This plate is the upper floor of a small guided vehicle and carries its controller. Positions are x left and y rearward from the middle of the axle. It rests on four 6 mm posts at x ±85, y -13 and 165, held by M3 screws. The controller, 136.6 x 86 mm, is centred at (0, 72) and screwed from below with 4-40 screws at (-50, 100), (-50, 50) and (50, 72). A hand may press on it with 100 N. A lift moves up through the plate's level within x ±37, ahead of y -6. A stop button with a 25 mm head stands through at (-62, 132) and is twisted free by finger and thumb. A rocker switch needing a 13 x 19.8 mm cut-out and a panel 2 to 3 mm thick sits at (-100, 46). A ready-made loom of loose 1.3 mm wires must pass down near the front. Indoor use; 10 a year.

A flat plate with many openings suits laser-cut acrylic, which also insulates the wiring below. I take 3 mm. With 100 N on the controller's front edge, the front posts carry 76 N. At the row of slots at y 14 only 80 mm of width is left, so the stress is 76 x 27 / 120 = 17 MPa, which acrylic bears.

A notch 82 mm wide, back to y 0, clears the lift. The loom's slot opens into it through a 3 mm gate, so the loom slides in with its plugs on. The button's opening is 50 x 29 mm, long enough for two fingers beside the head.

Acrylic sheet can run a tenth over size, and 3.3 mm is too thick for the switch's latches. A rebate milled from below leaves 2.4 mm there whatever the sheet measures. Two holes at (-75 ±4, 32) take a cable tie. There are further 6 mm slots and two spare holes beside the front posts.

The model, in CadQuery:

```python
"""Top deck."""

import cadquery as cq

M3_CLEAR = 3.4
SIDES = (1, -1)  # left, right
TOP_T = 3
DECK_FRONT, DECK_REAR = -27, 177
TOP_HALF = 125
NOTCH_HALF, NOTCH_REAR = 41, 0
DECK_CORNER = 2
POSTS = [(s * 85, y) for y in (-13, 165) for s in SIDES]
SLOT_W = 6
LOOM_Y, LOOM_GATE = 14, 3  # the loom's slot opens into the notch, so that the finished loom is laid in from the front
REAR_SLOTS = [(71, y, 38) for y in (139, 151)]  # x, y, length
TOP_SLOTS = [(0, LOOM_Y, 78), (0, 151, 78), *REAR_SLOTS] + [(s * x, y, length) for s in SIDES for x, y, length in ((72, LOOM_Y, 46), (74, 1, 40), (60, -13, 26))]
SPARE_HOLES = [(s * 103, -15) for s in SIDES]  # in the top deck, beside the front posts
RIO_Y = 72
RIO_HOLES = [(-50, 28), (-50, -22), (50, 0)]  # the controller's three inserts, from its middle; their places are taken from the unit before the deck is cut
SWITCH_AT = (-100, 46)  # main switch
ANCHOR_AT, ANCHOR_PITCH = (-75, 32), 8  # the webcam rides on the lift; a tie through the deck keeps the pull on its lead off the plug at the controller
SWITCH_HOLE = (13, 19.8)  # KCD1 rocker cut-out for a panel of 2 to 3
SWITCH_REBATE, REBATE_R, SWITCH_PANEL = (18, 28), 4, 2.4  # the deck is milled from below to this thickness, whatever the sheet's
STOP_AT = (-62, 132)
MUSHROOM_D = 25
STOP_OPENING = (50, MUSHROOM_D + 4)  # in the top deck, with room for the finger and thumb that twist it free


def shifted(points, by):
    return [(x + by[0], y + by[1]) for x, y in points]


RIO_SCREWS = shifted(RIO_HOLES, (0, RIO_Y))

half = [(NOTCH_HALF, NOTCH_REAR), (NOTCH_HALF, DECK_FRONT), (TOP_HALF, DECK_FRONT), (TOP_HALF, DECK_REAR)]
deck = (
    cq.Workplane("XY")
    .polyline(half + [(-x, y) for x, y in reversed(half)])
    .close()
    .extrude(TOP_T)
    .edges("|Z")
    .fillet(DECK_CORNER)
)
deck = (
    deck.pushPoints([*POSTS, *SPARE_HOLES, *RIO_SCREWS, *shifted([(s * ANCHOR_PITCH / 2, 0) for s in SIDES], ANCHOR_AT)])
    .circle(M3_CLEAR / 2)
    .cutBlind(TOP_T)
)
deck = deck.pushPoints([SWITCH_AT]).rect(*SWITCH_HOLE).cutBlind(TOP_T)
deck = deck.pushPoints([STOP_AT]).slot2D(*STOP_OPENING).cutBlind(TOP_T)
for x, y, length in TOP_SLOTS:
    deck = deck.pushPoints([(x, y)]).slot2D(length, SLOT_W).cutBlind(TOP_T)
deck = deck.pushPoints([(0, LOOM_Y / 2)]).rect(LOOM_GATE, LOOM_Y).cutBlind(TOP_T)

rebate = (
    cq.Workplane("XY")
    .pushPoints([SWITCH_AT])
    .rect(*SWITCH_REBATE)
    .extrude(TOP_T - SWITCH_PANEL)
    .edges("|Z")
    .fillet(REBATE_R)
)

result = deck.cut(rebate)
```
